A sprue picker stands on top of a moulding press. This part joins its foot to the plate under its turning head.

1. Datum: centre of the foot's top face, which is level. The head plate's underside is parallel to it, 652.4 mm higher, with its centre 103.3 mm further from the mould. Both plates are mild steel.
2. Each cycle the stopping arm loads the head with 0.78 kN downward, then 0.50 kN upward, 642 mm ahead of the datum on the mould's side.
3. Sideways strokes load the head with 0.64 kN each way, 790 mm above the datum, and twist the part about the vertical by 480 N·m.
4. A million cycles a year, indoors, in a warm and dusty shop.
5. 300 a year.

The part must carry bending that reverses every cycle, and twist, between two offset parallel faces. A closed square tube handles both. I use 88.9 mm mild steel tube with a 3 mm wall, which welds readily to both plates.

The offset gives a lean of atan(103.3 / 652.4) = 9 degrees and a length of 660.5 mm along the axis. Both ends are mitred at 9 degrees, parallel to each other, so one saw setting serves.

Sideways bending at the foot is 0.64 kN × 790 mm = 0.51 kN·m. With a section modulus near 27 cm³ that is 19 MPa each way; the downward blow gives as much in the other plane. Twist adds 480 N·m / (2 × 85.9² × 3 mm³) = 11 MPa. The tube itself is lightly loaded. The weld toe at the foot sees the whole range of about 38 MPa, so it governs fatigue and needs a test.

The part in CadQuery (millimetres):

```python
"""Column, lying along x with its origin at mid-length. Turned 9 degrees about z it stands on the foot, with x up and y away from the mould; the brief's datum is then the centre of its lower end."""

from math import cos, radians, tan
import cadquery as cq

INCH = 25.4
FOOT_X = -806
FOOT_T = 5 / 8 * INCH
COLUMN, COLUMN_WALL, COLUMN_R, COLUMN_LEAN = 3.5 * INCH, 3, 8, 9
CAP_T = 9.53
NECK_L = 52
HOUSING = 4.5 * INCH
HALF = HOUSING / 2
BASE_T = 0.75 * INCH
BASE_X = -HALF - BASE_T

CAP_X = BASE_X - NECK_L - CAP_T
COLUMN_RISE = CAP_X - FOOT_X - FOOT_T
COLUMN_L = COLUMN_RISE / cos(radians(COLUMN_LEAN))


def bar(width, radius):
    return cq.Workplane().box(COLUMN_L + 2 * COLUMN, width, width).edges("|X").fillet(radius)


# Side view of the length kept between the two parallel, leaning ends
lean = COLUMN * tan(radians(COLUMN_LEAN))
between_ends = (
    cq.Workplane("XY")
    .polyline([
        (-COLUMN_L / 2 - lean, -COLUMN),
        (COLUMN_L / 2 - lean, -COLUMN),
        (COLUMN_L / 2 + lean, COLUMN),
        (-COLUMN_L / 2 + lean, COLUMN),
    ])
    .close()
    .extrude(COLUMN, both=True)
)

column = (
    bar(COLUMN, COLUMN_R)
    .cut(bar(COLUMN - 2 * COLUMN_WALL, COLUMN_R - COLUMN_WALL))
    .intersect(between_ends)
)

result = column
```
